By moving 16 mm forward (-y), a finger-operated slider puts a transfer switch on Manual: it must first trip a microswitch that cuts the motor, then push a sprung shaft down by 4.6 to free the gears, and stay in either position. From midway between two guide posts at y = ±20, 6 mm thick at the root and drafted to 5.8 to 5.9 where the slider runs, with 2.2 of height between upper and lower guides, the shaft's domed 8 mm end touches the slider's underside at x = 10.4, y = -8.1, pushes up with 5 to 9 N and frees the gears after 3.2; the switch's plunger points at the slider from x = 16.2, y = 3.5, trips after 0.8 and bottoms after 2.4. The finger works through an opening at x = -25.5 to -16, y = -1 to 24, in a cover whose top is 10.1 above the upper guide; a fixed rib with its face at x = -25.6, from y = -34 to -20, is there to click against, the housing's walls stand at y = ±43, and 10,000 sliders are made a year.

Slider, cam, ramp and detent spring are one acetal moulding, because acetal slides dry on plastic and steel and bends repeatedly without a set.

- **Order of events:** the right edge steps out by 1.8 between 1 and 5 mm of travel, so the switch trips at about 3. The ramp frees the gears only between 7 and 8.
- **Ramp:** 5.1 deep at its crest, then falling slightly. At the end of travel the shaft rests past the crest, and its spring helps to hold Manual.
- **Detent:** an arm 17 long and 2.4 wide bends 1.2 over the rib. Its force is 3 x 2800 x 2.3 x 1.2 / 17³ = about 5 N, at a strain of 1.5 x 2.4 x 1.2 / 17² = 1.5%. Both inside corners at the arm's root are rounded to 0.8, so that the notch effect raises this only about 1.3 times, to 2%; nearly sharp corners of 0.1 would raise it about 2.6 times, to 3.9%, where acetal can crack in repeated bending.
- **Slots:** 6.1 wide and 21.9 long; their ends stop the travel.
- **Finger:** 8.4 x 3, standing 8 above the cover, with a sloped heel at its root.

CAD program (CadQuery, mm):

```python
"""Selector. Drawn on Auto, in the whole switch's coordinates: the point midway between the posts lies at x = -96, y = 0, and the guides at z = 153.7 and 155.9. Its ramp pushes the lay shaft down, and holds it there past the crest; its edge trips the manual switch; its spring arm catches in both places."""

from math import cos, radians, sin
import cadquery as cq

DRAFT = 0.5
ROOT_R = 0.5
LEAD_IN = 0.5
PLAY = 0.1
MECH_W = 43
SHAFT_X = -MECH_W / 2
POCKET_X = (-121.5, -112)
FINGER_W, FINGER_Y, FINGER_R, SELECTOR_TOP = 8.4, (19, 22), 3, 174
SELECTOR_TRAVEL = 16
FINGER_HEEL = 1.5
SELECTOR_X, SELECTOR_Y, SELECTOR_Z = (-123, -80), (-26, 42), (153.8, 155.8)
SELECTOR_POSTS = [(-96, -20), (-96, 20)]
POST_D = 6
DETENT_X, DETENT_Y, DETENT_L, DETENT_T = -121.6, -19, 17, 2.4  # its spring arm holds the selector with about 5 N
DETENT_NOSE = 1.2
DETENT_NOSE_L = 2.8
DETENT_SLIT = 1.8
DETENT_ROOT_R = 0.8  # keeps the arm from cracking at its root
SELECTOR_CAM = (15, 11)  # start and end of the rise, before the manual switch on Manual
RAMP_W, RAMP = 2.4, [(0.9, 0), (12.9, 5.1), (19, 4), (20, 0)]  # from the lay shaft on: y, depth
COARSE = 1.5
SHAFT_TEETH = 24
LAY_TEETH = 15
LAY_BEARING = 196
CAM_RISE = 1.8
MANUAL_SWITCH_Y = 6
PLUNGER_X = -2.5


def polar(radius, angle, centre=(0, 0)):
    return (centre[0] + radius * cos(radians(angle)), centre[1] + radius * sin(radians(angle)))


IDLER_AT = (SHAFT_X - COARSE * SHAFT_TEETH, 0)
LAY_AT = polar(COARSE * (SHAFT_TEETH + LAY_TEETH) / 2, LAY_BEARING, IDLER_AT)

(left, right), (front, rear), (under, top) = SELECTOR_X, SELECTOR_Y, SELECTOR_Z
start, end = [MANUAL_SWITCH_Y + PLUNGER_X + SELECTOR_TRAVEL - before for before in SELECTOR_CAM]
nose = DETENT_NOSE_L / 2
arm_root = DETENT_Y + DETENT_L
arm_inside = DETENT_X + DETENT_T
finger_x, finger_y = sum(POCKET_X) / 2, sum(FINGER_Y) / 2
finger_t = FINGER_Y[1] - FINGER_Y[0]
arm_corners = cq.selectors.BoxSelector(
    (DETENT_X - 0.1, arm_root - 0.1, under - 0.1),
    (arm_inside + 0.1, arm_root + 0.1, top + 0.1),
)

# the plate, with its cam edge, spring arm and post slots
selector = (
    cq.Workplane("XY", origin=(0, 0, under))
    .polyline([
        (arm_inside + DETENT_SLIT, front),
        (right, front),
        (right, start),
        (right + CAM_RISE, end),
        (right + CAM_RISE, rear),
        (left, rear),
        (left, arm_root),
        (DETENT_X, arm_root),
        (DETENT_X, DETENT_Y + nose),
        (DETENT_X - DETENT_NOSE, DETENT_Y + nose - DETENT_NOSE),
        (DETENT_X - DETENT_NOSE, DETENT_Y + DETENT_NOSE - nose),
        (DETENT_X, DETENT_Y - nose),
        (arm_inside, DETENT_Y - nose),
        (arm_inside, arm_root),
        (arm_inside + DETENT_SLIT, arm_root),
    ])
    .close()
    .pushPoints([(x, y + SELECTOR_TRAVEL / 2) for x, y in SELECTOR_POSTS])
    .slot2D(SELECTOR_TRAVEL + POST_D - PLAY, POST_D + PLAY, 90)
    .extrude(top - under)
    .edges(arm_corners).fillet(DETENT_ROOT_R)
)

# the finger
finger = (
    cq.Workplane("XY", origin=(finger_x, finger_y, top))
    .rect(FINGER_W, finger_t)
    .extrude(SELECTOR_TOP - top, taper=DRAFT)
)
finger_foot = cq.selectors.BoxSelector(
    (finger_x - FINGER_W / 2 - 0.1, FINGER_Y[0] - 0.1, top - 0.1),
    (finger_x + FINGER_W / 2 + 0.1, FINGER_Y[1] + 0.1, top + 0.1),
)
selector = (
    selector.union(finger)
    .edges(finger_foot).fillet(ROOT_R)
    .edges(">Z and |Y").fillet(FINGER_R)
)

heel = (
    cq.Workplane("YZ", origin=(finger_x, 0, 0))
    .polyline([
        (FINGER_Y[1] - LEAD_IN, top),
        (FINGER_Y[1] + FINGER_HEEL, top),
        (FINGER_Y[1] - LEAD_IN, SELECTOR_TOP - FINGER_R),
    ])
    .close()
    .extrude((FINGER_W - LEAD_IN) / 2, both=True)
)

# the ramp
ramp = (
    cq.Workplane("YZ", origin=(LAY_AT[0], 0, 0))
    .polyline([(LAY_AT[1] + y, under - depth) for y, depth in RAMP])
    .close()
    .extrude(RAMP_W / 2, both=True)
)

result = selector.union(heel).union(ramp)
```
